- Needed: 48 a year, four in each line, all alike if possible.
- Job: top and bottom members of the robot cell's front and rear guards. Each spans 2440 between corner posts 45 square.
- Datum: the rail's left end.
- Uprights, 45 square with an M8 core, meet it at 958 and 1663 in front, and at 958 and 1710 behind.
- The cell's frame lies behind it, with fixing points 50 from each end. The bottom rails also rest on the frame's sill.
- Panes: 6 thick, for an opening 2145 high. They stand on the bottom rail and grow 3 mm a metre; the top rail must still hold 7 mm of them.
- The front bottom rail also takes the reel stand's two ties, at 360 and 960.
- Indoors, wiped down.

One section has to hold panes, take screws in its ends and match 45 mm posts. I use a 45 x 45 extrusion in 6063-T6 with an M8 core, sawn to 2440 and anodised.

The pane slot is 6.4 wide and 14 deep. A pane in a 2145 opening grows about 6.4 mm, so at the top it enters 7.5 and has 6.5 left to grow into.

Front and rear uprights differ in one position. Drilling all three, 958, 1663 and 1710, makes one part serve all four places; each copy leaves one hole unused. The holes near the ends are counterbored from both faces for the same reason. Counterbores 15 deep sink the M8 heads fully.

Both end cores are tapped M8 for the corner posts, and two M6 threads in one face take the ties.

The model, in build123d:

```python
"""Long guard rail."""

from collections import namedtuple
from math import cos, radians, sin
from build123d import *

def both(half, middle=0):
    return middle - half, middle + half


def polar(r, angle):
    return r * cos(radians(angle)), r * sin(radians(angle))


def spread(first, last, count):
    return [first + (last - first) * k / (count - 1) for k in range(count)]


RIVET_HOLE = {5: 7, 6: 9, 8: 11}  # walls thinner than a screw's diameter take a rivet nut
PITCH = {3: 0.5, 4: 0.7, 5: 0.8, 6: 1, 8: 1.25, 10: 1.5, 12: 1.75, 16: 2, 22: 1}
CLEARANCE = {3: 3.4, 4: 4.5, 5: 5.5, 6: 6.6, 8: 9, 10: 11, 12: 13.5}
HEADS = {"cap": {3: (5.5, 3, 2.5), 4: (7, 4, 3), 5: (8.5, 5, 4), 6: (10, 6, 5), 8: (13, 8, 6), 10: (16, 10, 8), 12: (18, 12, 10)}}  # ISO 4762: across, high, key
HEADS["button"] = {4: (7.6, 2.2, 2.5), 5: (9.5, 2.75, 3), 6: (10.5, 3.3, 4), 8: (14, 4.4, 5)}  # ISO 7380
HEADS["set"] = {5: (5, 0, 2.5), 6: (6, 0, 3), 8: (8, 0, 4)}  # ISO 4026
CELL_X, CELL_Y, CELL_H = (3095, 5625), (-1050, 750), 2325
GUARD, PANE_T, PANE_SLOT = 45, 6, 14  # aluminium guard profile, and the depth of its slots
POST_X, POST_Y = (CELL_X[0] + 95, CELL_X[1] - 95), (CELL_Y[0] + 95, CELL_Y[1] - 95)
CELL_L, CELL_W = POST_X[1] - POST_X[0], POST_Y[1] - POST_Y[0]
SILL_TOP = 90
GUARD_X, GUARD_Y = (CELL_X[0] + GUARD / 2, CELL_X[1] - GUARD / 2), (CELL_Y[0] + GUARD / 2, CELL_Y[1] - GUARD / 2)
OPEN_X = (CELL_X[0] + GUARD, CELL_X[1] - GUARD)
MULLION_X, MULLION_Y = (4098, 4803), -230
REAR_MULLION_X = (MULLION_X[0], (MULLION_X[0] + GUARD_X[1]) / 2)
GUARD_SINK = 15  # screw heads lie this deep in the profiles
UNWINDER_X = 4120
CUT = Mode.SUBTRACT
WAYS = {"+x": (1, 0, 0), "-x": (-1, 0, 0), "+y": (0, 1, 0), "-y": (0, -1, 0), "+z": (0, 0, 1), "-z": (0, 0, -1)}
ACROSS = {"+x": "+y", "-x": "-y", "+y": "-x", "-y": "+x", "+z": "+x", "-z": "+x"}
Screws = namedtuple("Screws", "head d length grip places sunk nut", defaults=[0, False])


def at(x, y, z, way="+z", turn=0):
    """A place whose z points that way; where that way is level, its y points up."""
    return Plane((x, y, z), WAYS[ACROSS[way]], WAYS[way]).location * Rot(0, 0, turn)


def grid(xs, ys, zs, way="+z", turn=0):
    xs, ys, zs = (v if hasattr(v, "__iter__") else [v] for v in (xs, ys, zs))
    return [at(x, y, z, way, turn) for x in xs for y in ys for z in zs]


def each(frames, *places):
    return [frame * place for frame in frames for place in places]


def spot(place, x=0, y=0, z=0):
    return tuple(round(v, 9) for v in (place * Pos(x, y, z)).position)


def heading(place):
    return tuple(round(v, 6) for v in place.z_axis.direction)


def plane(axis, offset):
    return axis.offset(offset) if isinstance(axis, Plane) else {"x": Plane.YZ.offset(offset), "y": Plane.XZ.offset(-offset), "z": Plane.XY.offset(offset)}[axis]


def pad(axis, start, end, w, h, r, *centres, mode=Mode.ADD):
    """Rectangles w x h with corner radius r, extruded along the axis."""
    with BuildSketch(plane(axis, start)) as sketch:
        with Locations(*centres or [(0, 0)]):
            RectangleRounded(w, h, r) if r else Rectangle(w, h)
    extrude(sketch.sketch, amount=end - start, dir=WAYS["+" + axis], mode=mode)


def rod(axis, start, end, d, *centres, mode=Mode.ADD):
    with BuildSketch(plane(axis, start)) as sketch:
        with Locations(*centres or [(0, 0)]):
            Circle(d / 2)
    extrude(sketch.sketch, amount=end - start, dir=WAYS["+" + axis], mode=mode)


def bore(axis, start, end, d, *centres):
    rod(axis, start, end, d, *centres, mode=CUT)


def tapped(d, depth, *places):
    """Threads down from these places, with the core hole two pitches deeper."""
    with Locations(*places):
        for across, deep in ((d, depth), (round(d - PITCH[d] + 0.001, 1), depth + 2 * PITCH[d])):
            Cylinder(across / 2, deep, align=(Align.CENTER, Align.CENTER, Align.MAX), mode=CUT)


def screws_in(part, places, screws, depths):
    """Those screws that pass through a copy of the piece at one of these depths, in the piece's own frame."""
    box, found = part.bounding_box(), {}
    spans = list(zip(box.min, box.max))
    for local in (place.inverse() * screw for place in places for screw in screws.places):
        head, way = tuple(local.position), heading(local)
        if any(all(low < v - depth * w < high for (low, high), v, w in zip(spans, head, way)) for depth in depths):
            found[tuple(round(v + 0.013, 1) for v in head + way)] = local
    return list(found.values())


def clearance_holes(part, places, *patterns):
    for screws in patterns:
        with Locations(*screws_in(part, places, screws, spread(0.5, screws.grip - 0.5, 9))):
            Cylinder(CLEARANCE[screws.d] / 2, screws.grip, align=(Align.CENTER, Align.CENTER, Align.MAX), mode=CUT)
            if screws.sunk:
                Cylinder(HEADS[screws.head][screws.d][0] / 2 + 1, screws.sunk, align=(Align.CENTER, Align.CENTER, Align.MIN), mode=CUT)


def thread_depth(screws):
    return screws.length - screws.grip + 2 * PITCH[screws.d]


def tapped_holes(part, places, *patterns):
    """Where the drill would break out behind, the thread goes right through; a thin wall gets the hole for a rivet nut."""
    solid = part.solid()
    for screws in patterns:
        holes, depth = each(screws_in(part, places, screws, [screws.grip + 1]), Pos(0, 0, -screws.grip)), thread_depth(screws)
        if screws.nut:
            with Locations(*holes):
                Cylinder(RIVET_HOLE[screws.d] / 2, 2 * screws.d, align=(Align.CENTER, Align.CENTER, Align.MAX), mode=CUT)
            continue
        point = depth + 2 * PITCH[screws.d] + 0.3 * screws.d
        blind = [solid.is_inside(spot(hole, 0.4 * screws.d, 0.3 * screws.d, -point)) for hole in holes]
        for kind in set(blind):
            tapped(screws.d, depth if kind else point, *[hole for hole, b in zip(holes, blind) if b == kind])


def guard_profile(length, *slots):
    """The 45 x 45 guard extrusion along z, with an M8 core and a pane slot toward each of these angles."""
    pad("z", 0, length, GUARD, GUARD, 2)
    pad("z", 0, length, 11, 11, 1.5, *[(x, y) for x in both(14.5) for y in both(14.5)], mode=CUT)
    bore("z", 0, length, 6.8)
    for angle in slots:
        pad("z", 0, length, *((2 * PANE_SLOT, PANE_T + 0.4) if angle % 180 == 0 else (PANE_T + 0.4, 2 * PANE_SLOT)), 0, polar(GUARD / 2, angle), mode=CUT)


LONG_GUARD_RAIL_AT = grid(OPEN_X[0], GUARD_Y, SILL_TOP + GUARD / 2, "+x")
LONG_MULLIONS = [Pos(x, y, 0) for pair in zip(MULLION_X, REAR_MULLION_X) for x, y in zip(pair, GUARD_Y)]
LONG_GUARD_RAIL_AT += grid(OPEN_X[0], GUARD_Y, CELL_H - GUARD / 2, "+x", 180)
GUARD_MULLIONS = grid(GUARD_X, MULLION_Y, 0) + LONG_MULLIONS
GUARD_SIDES = [at(x, sum(CELL_Y) / 2, 0, way) for x, way in zip(CELL_X, ("-x", "+x"))]
GUARD_FACES = [at(sum(CELL_X) / 2, y, 0, way) for y, way in zip(CELL_Y, ("-y", "+y"))]
MULLION_SCREWS = Screws("cap", 8, 45, 30, each(GUARD_MULLIONS, at(0, 0, CELL_H - GUARD_SINK), at(0, 0, SILL_TOP + GUARD_SINK, "-z")), sunk=15)
GUARD_CORNER_SCREWS = Screws("cap", 8, 45, 30, each(GUARD_SIDES, *grid(both((GUARD_Y[1] - GUARD_Y[0]) / 2), (SILL_TOP + GUARD / 2, CELL_H - GUARD / 2), -GUARD_SINK)), sunk=15)
SIDE_GUARD_SCREWS = Screws("cap", 8, 45, 30, each(GUARD_SIDES, *grid(both(CELL_W / 2), SILL_TOP + GUARD / 2, -GUARD_SINK)) + each(GUARD_FACES, *grid(both(CELL_L / 2), SILL_TOP + GUARD / 2, -GUARD_SINK)), sunk=15, nut=True)
TIE_FLANGE_AT = grid((3500, UNWINDER_X - 20), -1058, 40, "+y")
CELL_TIE_SCREWS = Screws("cap", 6, 20, 8, each(TIE_FLANGE_AT, at(0, SILL_TOP + GUARD / 2 - 40, 0, "-z")))

with BuildPart() as p:
    guard_profile(OPEN_X[1] - OPEN_X[0], 90)
    clearance_holes(p.part, LONG_GUARD_RAIL_AT, MULLION_SCREWS, SIDE_GUARD_SCREWS)
    tapped_holes(p.part, LONG_GUARD_RAIL_AT, GUARD_CORNER_SCREWS, CELL_TIE_SCREWS)

result = p.part
```
